A floor robot charges through two contact strips on its rear wall, which it backs on to a dock's sprung contacts. Design the strip.

- It carries 1.2 A at 20 V. The robot may arrive 25 mm off centre, and the contacts must not catch on the strip's ends.
- Its seat is part of an upright cylinder of 175 mm radius. All depths below are from that cylinder's axis, all widths from the strip's middle.
- Two slots go through the wall, 34.1 to 35.3 mm to either side and 4.7 mm high.
- Inside the wall, flat pads face the axis at a depth of 167.8 mm, from 29.6 to 34.1 mm to either side. A lead joins the strip there, 32 mm from the middle.
- It must stay on without extra pieces, and stay bright in damp rooms and under repeated rubbing.
- 1,000,000 a year.

The strip has to be contact, fastener and terminal in one, so I bend it from a single brass ribbon and nickel plate it against tarnish and wear. At a million a year it is stamped and formed from slit strip, which keeps the width constant at 4.5 mm, an easy fit in the 4.7 mm slots.

With a thickness of 0.4 mm the section is 1.8 mm², so 1.2 A is only 0.7 A/mm². The face follows the 175 mm seat and is 70 mm wide overall, well beyond the 25 mm docking error. At each end it turns inward round a 0.5 mm inside radius, so a contact meets a rounded corner and no cut edge.

The legs pass through the slots, and their ends fold toward the middle on to the pads. Each tab reaches to 31.1 mm from the middle, which holds the strip and gives the lead its landing at 32 mm.

The part in FreeCAD (millimetres):

```python
"""Charging strip."""

import math
import FreeCAD as App
import Part
from FreeCAD import Vector

STRIP_HALF = 35
STRIP_H = 4.5
STRIP_T = 0.4
STRIP_TAB = 4
STRIP_R, STRIP_BEND_R, STRIP_FOLD_X = 175, 0.5, -167.6


def polar(r, angle, x=0, y=0):
    return x + r * math.cos(math.radians(angle)), y + r * math.sin(math.radians(angle))


def bent(start, heading, thickness, *moves):
    """The edge view of a strip: moves are lengths, and (angle, radius) bends, along its middle."""
    p, left, right = start, [], []
    side = lambda at, way, s: Vector(*polar(s * thickness / 2, way + 90, *at))
    for move in moves:
        if isinstance(move, tuple):
            angle, r = move[0], math.copysign(move[1], move[0])
            centre = polar(r, heading + 90, *p)
            stations = [(polar(r, heading - 90 + angle * f, *centre), heading + angle * f) for f in (0, 0.5, 1)]
        else:
            stations = [(p, heading), (polar(move, heading, *p), heading)]
        left.append([side(*s, 1) for s in stations])
        right.append([side(*s, -1) for s in stations])
        p, heading = stations[-1]
    spans = [*right, [right[-1][-1], left[-1][-1]], *(s[::-1] for s in left[::-1]), [left[0][0], right[0][0]]]
    edges = [Part.LineSegment(*s).toShape() if len(s) == 2 else Part.Arc(*s).toShape() for s in spans]
    return Part.Face(Part.Wire(edges))


STRIP_MID_R, STRIP_KNEE_R = STRIP_R + STRIP_T / 2, STRIP_BEND_R + STRIP_T / 2
STRIP_ARC = math.degrees(math.asin((STRIP_HALF - STRIP_T / 2 - STRIP_KNEE_R - 0.5) / (STRIP_MID_R - STRIP_KNEE_R)))
STRIP_LAND = 0.5
STRIP_LEG = STRIP_FOLD_X - STRIP_KNEE_R + (STRIP_MID_R - STRIP_KNEE_R) * math.cos(math.radians(STRIP_ARC)) - STRIP_LAND * math.sin(math.radians(STRIP_ARC))

# The strip runs from the free end of one tab to the free end of the other
tab_end = (
    (STRIP_MID_R - STRIP_KNEE_R) * math.sin(math.radians(STRIP_ARC))
    + STRIP_LAND * math.cos(math.radians(STRIP_ARC))
    - (STRIP_TAB - 1)
)
fold = (-90, STRIP_KNEE_R)
knee = (STRIP_ARC - 90, STRIP_KNEE_R)
profile = bent(
    (STRIP_FOLD_X, -tab_end), -90, STRIP_T,
    STRIP_TAB - 1, fold, STRIP_LEG, knee, STRIP_LAND,
    (-2 * STRIP_ARC, STRIP_MID_R),
    STRIP_LAND, knee, STRIP_LEG, fold, STRIP_TAB - 1,
)
profile.translate(Vector(0, 0, -STRIP_H / 2))

result = profile.extrude(Vector(0, 0, STRIP_H))
Part.show(result)
```
